In a vacuum pump's last stage, gas is dragged along by two smooth cylinders turning at 60,000 rpm, clockwise from above. This fixed part stands between them. It must drive the gas up the inside of the large cylinder, then down the outside of the small one. Heights are in mm from the floor of the base's pocket.

- Pocket: 104 across.
- Large cylinder: 89 bore, lower end at 5. Gas arrives under it.
- Small cylinder: 76 outside, lower end at 4. Gas leaves under it, towards the axis.
- The rotor closes the space between the cylinders at 34.5.
- Another fixed ring, 101 to 103.9 across, stands on this part at height 2 and clamps it.
- Estimated movement: cylinders grow up to 0.12 on the radius; play and a shock add 0.31.
- Outlet pressure up to 4 mbar, so gas gets denser along the path.
- Up to 100 °C; bare, clean surfaces.
- 1,500 a year.

Both passes fit on one thin tube, grooved outside and inside. It is turned from 6061-T6, and the grooves are cut as eight-start threads with a 64 mm lead. With the cylinders turning clockwise, a left-hand groove outside drives gas up and a right-hand groove in the bore drives it down.

The outside is 88.2 mm, 0.4 from the large cylinder, whose growth opens that gap. The bore is 77 mm, 0.5 from the small one, whose growth closes it; 0.12 + 0.31 = 0.43 mm still fits. Grooves are 2 mm deep outside and 1.5 mm inside, as the gas is denser there. That leaves 2.1 mm of wall between their floors.

The tube ends at 32.5 mm, so gas has 2 mm to turn over its top. The lands are chamfered away at the ends to let it in and out.

A foot 2 mm thick and 103.9 mm across centres the part in the pocket and is clamped there. Above it, a 7 mm plain neck lets gas in and stops the groove tool hitting the foot.

The model, in CadQuery:

```python
"""Inner drag stator."""

import cadquery as cq

NEST_PLAY = 0.1
POCKET_D = 104
STARTS, LEAD, GROOVE_W, GAP_OUTSIDE, GAP_INSIDE = 8, 64, 6, 0.5, 0.4  # speed and heat close the gap outside a cylinder by 0.12
BIG_D = 92
SMALL_D = 76
CYLINDER_WALL = 1.5
PASS_2, PASS_3 = [(d, d + 2 * depth) for d, depth in (  # (crest, root)
    (BIG_D - 2 * CYLINDER_WALL - 2 * GAP_INSIDE, -2), (SMALL_D + 2 * GAP_OUTSIDE, 1.5))]
INNER_H, INNER_FOOT, RUN_OUT = 32.5, 2, 7
INNER_NECK = PASS_2[1] - 0.3
INNER_MOUTH = PASS_3[1] + 0.3
INNER_LEAD_IN = 2
RUN_OUT_Z = INNER_FOOT + RUN_OUT
FOOT_CHAMFER = 0.3
# A turned piece as (diameter, z): along the bottom, up the outside, down the bore.
INNER_DRAG = [
    (INNER_MOUTH, 0), (POCKET_D - NEST_PLAY - 2 * FOOT_CHAMFER, 0), (POCKET_D - NEST_PLAY, FOOT_CHAMFER),
    (POCKET_D - NEST_PLAY, INNER_FOOT), (INNER_NECK, INNER_FOOT), (INNER_NECK, RUN_OUT_Z),
    (PASS_2[0], RUN_OUT_Z + INNER_LEAD_IN), (PASS_2[0], INNER_H - INNER_LEAD_IN), (INNER_NECK, INNER_H), (INNER_MOUTH, INNER_H),
    (PASS_3[0], INNER_H - INNER_LEAD_IN), (PASS_3[0], INNER_LEAD_IN)]


def drag_groove(crest, root, z0, z1, left=False):
    """One start of a drag pass, running out at both ends."""
    mouth = crest + (0.5 if crest > root else -0.5)
    r = (mouth + root) / 4
    bottom = z0 - GROOVE_W / 2 - 1
    helix = cq.Wire.makeHelix(LEAD, z1 - z0 + GROOVE_W + 2, r, center=cq.Vector(0, 0, bottom), lefthand=left)
    return (
        cq.Workplane("XZ")
        .center(r, bottom)
        .rect(abs(root - mouth) / 2, GROOVE_W)
        .sweep(cq.Workplane(obj=helix), isFrenet=True)
    )


stator = (
    cq.Workplane("XZ")
    .polyline([(d / 2, z) for d, z in INNER_DRAG])
    .close()
    .revolve(360, (0, 0, 0), (0, 1, 0))
)

up_groove = drag_groove(*PASS_2, RUN_OUT_Z + 1, INNER_H, left=True)  # left hand: drags upward
bore_groove = drag_groove(*PASS_3, 0, INNER_H)
for groove in (up_groove, bore_groove):
    for k in range(STARTS):
        stator = stator.cut(groove.rotate((0, 0, 0), (0, 0, 1), k * 360 / STARTS), clean=False)

result = stator
```
